Design the latch that closes the throat of a lifting hook. It opens inward and is sprung shut. Sizes are from its pivot axis.

- **Pivot:** a 6 mm thick lug, 8 mm in radius, stands in the middle. The pin is 7.9 mm thick, with a 10 mm head and a 45° shoulder down to a 6 mm end that is riveted over on the far side.
- **Spring:** coils of 13.7 mm outside diameter on both sides of the lug, 18.6 mm wide overall, centred 1.7 mm off the pivot. Two legs push on the latch 13 mm up its length from the pivot.
- **Shut stop:** the hook's tip, an 18 mm round with its axis 54 mm above the pivot. It starts 28 mm along from the pivot.
- **Open stop:** the shank, an 18 mm round parallel to the tip, with its axis 18 mm below the pivot. At least 35 mm must then be free below the tip.
- **Reach:** 64 mm at most, to clear links in the hook.
- **Load:** 2 kN outward at 31 mm from the pivot, without set.
- Outdoors; 10,000 a year.

The latch has to be thin round the spring and thick in the blade, so it is investment cast. The steel is 42CrMo4 at 36 HRC, zinc plated, with a yield near 950 MPa.

Two 2 mm cheeks leave a pocket 19 mm wide, which takes the coils and passes over the shank. The pocket opens to one side, so a two-part wax die releases it. A 6.6 mm slot in the heel guides the latch on the lug.

Under 2 kN the tip pushes back with about 1.7 kN. Where the cheeks end, the blade sees 32 N m. It is 4.5 mm thick there, thinned only at its edges, and its modulus of about 60 mm³ gives 530 MPa.

The nose reaches 59.5 mm, too far to swing past the tip. Its fork has a 120° vee that centres it on the tip. Open, the fork rests on the shank and leaves 40 mm of throat.

The cheeks are drilled in line after casting: 8 mm on the entry side, 6.1 mm on the far side, countersunk inside for the pin's shoulder.

The model, in CadQuery:

```python
"""Latch: origin on the pivot, y toward the nose, x toward the shank. LATCH_PLACE turns it to the brief's view, with the shank level."""

import cadquery as cq
from math import asin, atan2, cos, degrees, hypot, radians, sin, sqrt, tan

BAR_D = 18
INSIDE_LENGTH = 160
BEND_R = 36  # centre line
BOWL_RISE = (INSIDE_LENGTH + BAR_D) / 2 - BEND_R
HALF_SHANK = sqrt(BOWL_RISE**2 - BEND_R**2)
PIVOT = cq.Vector(-22.5, 18)  # from the middle of the shank's axis: x along the shank, y toward the tip
LUG_T = 6
PIVOT_HOLE, HOLE_MOUTH = 8, 8.6  # in the lug and the near cheek; countersink
LATCH_LENGTH, LATCH_WIDTH = 59, 23
CHEEK_R, CHEEK_END, CHEEK_T = 10, 31, 2
WALL = 2.5  # of the back
HUMP_X, HUMP_Y = -11, 11  # crest of the back
BLADE_X, BLADE_T, BLADE_FROM = -4.5, 4.5, 25  # inner face, thickness, start
SCOOP_R, SCOOP_DEPTH, SCOOP_ANGLE = 50, 1.5, 15  # thins each edge of the back where the cheeks end
NOSE_FROM, NOSE_WIDTH = 44, 13
FORK_WIDTH, FORK_DEPTH, FORK_R = 6, 11.5, 2
SEAT_DEPTH = 1.8  # so far the hook's tip sinks into a 120 degree vee across the prongs
SLOT_WIDTH, SLOT_END, SLOT_R = LUG_T + 0.6, 6, 1  # the heel's slot guides the latch on the lug
FACET_ANGLE = 6
BACK_BLEND, EDGE_R, NOSE_R = 20, 0.8, 1
NEST_R, NEST_CENTRE = 7.5, cq.Vector(1, -0.5)  # inside of the heel, clear of the coils over the whole swing
POCKET_R = 0.5
RIVET_D, SPIGOT_D = PIVOT_HOLE - 0.1, 6
TAIL_HOLE = SPIGOT_D + 0.1  # in the far cheek, countersunk inside for the shoulder
HEAD_D = 10


def nose_angle(x, y):
    """Angle from shank to latch when the middle of the nose's corner at x stands y off the shank's axis."""
    reach = LATCH_LENGTH - NOSE_R
    return degrees(asin((y - PIVOT.y) / hypot(x, reach)) + atan2(x, reach))


def tangent(point, radius, side):
    """Direction and length of the tangent to a point from a circle about the origin; side 1 leaves it on the right."""
    return degrees(atan2(point.y, point.x) + side * asin(radius / point.Length)), sqrt(point.Length**2 - radius**2)


def polar(radius, angle):
    return cq.Vector(radius * cos(radians(angle)), radius * sin(radians(angle)))


SHUT = nose_angle(BLADE_X - BLADE_T + NOSE_R, 2 * BEND_R - BAR_D / 2 + SEAT_DEPTH - NOSE_R)
LATCH_PLACE = cq.Location(PIVOT, cq.Vector(0, 0, 1), SHUT - 90)


def back_outline(radius=CHEEK_R, inset=0, centre=cq.Vector()):
    """Draws the latch's back from the heel's arc to the hump, so far in from its crest."""
    hump = cq.Vector(HUMP_X + inset, HUMP_Y)
    angle = tangent(hump - centre, radius, -1)[0] + 90
    start, middle, end = [centre + polar(radius, a) for a in (270, (270 + angle) / 2, angle)]
    return cq.Workplane("XY").moveTo(start.x, start.y).threePointArc(middle, end).lineTo(hump.x, hump.y)


drilled = True

cheek_end, back = cq.Vector(BLADE_X, CHEEK_END), BLADE_X - BLADE_T

# Side outline
cheek_angle = tangent(cheek_end, CHEEK_R, 1)[0] - 90
cheek = polar(CHEEK_R, cheek_angle)
side = (
    back_outline()
    .lineTo(back, BLADE_FROM)
    .lineTo(back, LATCH_LENGTH)
    .lineTo(BLADE_X, LATCH_LENGTH)
    .lineTo(BLADE_X, CHEEK_END)
    .lineTo(cheek.x, cheek.y)
    .threePointArc(polar(CHEEK_R, (cheek_angle - 90) / 2), polar(CHEEK_R, -90))
    .close()
    .extrude(LATCH_WIDTH / 2, both=True)
    .edges("|Z")
    .filter(lambda edge: round(edge.Center().y, 3) in (HUMP_Y, BLADE_FROM))
    .fillet(BACK_BLEND)
    .edges("|Z")
    .filter(lambda edge: round(edge.Center().y, 3) in (CHEEK_END, LATCH_LENGTH))
    .fillet(NOSE_R)
)

# Tapered nose, rounded edges
plan = (
    cq.Workplane("YZ")
    .polyline([
        (-LATCH_LENGTH, -LATCH_WIDTH / 2),
        (NOSE_FROM, -LATCH_WIDTH / 2),
        (LATCH_LENGTH, -NOSE_WIDTH / 2),
        (LATCH_LENGTH, NOSE_WIDTH / 2),
        (NOSE_FROM, LATCH_WIDTH / 2),
        (-LATCH_LENGTH, LATCH_WIDTH / 2),
    ])
    .close()
    .extrude(2 * CHEEK_R, both=True)
    .edges("|X")
    .filter(lambda edge: round(edge.Center().y, 3) == NOSE_FROM)
    .fillet(BACK_BLEND)
)
latch = (
    side.intersect(plan)
    .faces()
    .filter(lambda face: abs(face.normalAt().z) < 0.5)
    .edges()
    .filter(lambda edge: abs(edge.Center().z) > 1)
    .fillet(EDGE_R)
)

# Scoop along each edge of the back
for z in (1, -1):
    scoop = (
        cq.Workplane("XY")
        .cylinder(LATCH_WIDTH, SCOOP_R)
        .translate((-SCOOP_R, 0, 0))
        .rotate((0, 0, 0), (0, 1, 0), z * SCOOP_ANGLE)
        .translate((back + SCOOP_DEPTH, CHEEK_END, z * LATCH_WIDTH / 2))
    )
    latch = latch.cut(scoop)

# Pocket for lug and spring
pocket = (
    back_outline(NEST_R, WALL, NEST_CENTRE)
    .lineTo(BLADE_X, BLADE_FROM)
    .lineTo(BLADE_X, NOSE_FROM)
    .lineTo(2 * CHEEK_R, NOSE_FROM)
    .lineTo(2 * CHEEK_R, NEST_CENTRE.y - NEST_R)
    .close()
    .extrude(LATCH_WIDTH / 2 - CHEEK_T, both=True)
    .faces("|Z")
    .edges()
    .fillet(POCKET_R)
)
heel_opening = cq.Workplane("XY", origin=(0, -CHEEK_R, 0)).box(
    CHEEK_R, CHEEK_R, LATCH_WIDTH - 2 * CHEEK_T, centered=(False, False, True)
)
latch = latch.cut(pocket).cut(heel_opening)

# Heel slot and fork
slot = (
    cq.Workplane("XY", origin=(0, SLOT_END - 3 * CHEEK_R / 2, 0))
    .box(4 * CHEEK_R, 3 * CHEEK_R, SLOT_WIDTH)
    .edges("|X")
    .fillet(SLOT_R)
)
fork = (
    cq.Workplane("XY", origin=(0, LATCH_LENGTH, 0))
    .box(4 * CHEEK_R, 2 * FORK_DEPTH, FORK_WIDTH)
    .edges("|X")
    .fillet(FORK_R)
)
latch = latch.cut(slot).cut(fork)

# Vee for the hook's tip: two sides of a hexagon round the bar
bar = (
    cq.Workplane("YZ", origin=(0, 2 * BEND_R, 0))
    .polygon(6, BAR_D / cos(radians(30)))
    .extrude(HALF_SHANK)
)
latch = latch.cut(cq.Workplane(obj=bar.val().moved(LATCH_PLACE.inverse)))

# Facet along the free edge of each cheek
crease = tangent(cheek_end, HEAD_D / 2, 1)[0]
facets = (
    cq.Workplane(cq.Plane(origin=cheek_end, xDir=polar(1, crease - 90), normal=polar(-1, crease)))
    .polyline([
        (0, LATCH_WIDTH / 2),
        (CHEEK_R, LATCH_WIDTH / 2 - CHEEK_R * tan(radians(FACET_ANGLE))),
        (CHEEK_R, LATCH_WIDTH / 2),
    ])
    .close()
    .extrude(LATCH_LENGTH)
    .mirror("XY", union=True)
)
latch = latch.cut(facets)

if drilled:
    latch = (
        latch.copyWorkplane(cq.Workplane("XY", origin=(0, 0, LATCH_WIDTH / 2)))
        .cskHole(PIVOT_HOLE, HOLE_MOUTH, 90, depth=LATCH_WIDTH / 2)
        .copyWorkplane(cq.Workplane("XY", origin=(0, 0, CHEEK_T - LATCH_WIDTH / 2)))
        .cskHole(TAIL_HOLE, RIVET_D, 90)
    )

result = latch
```
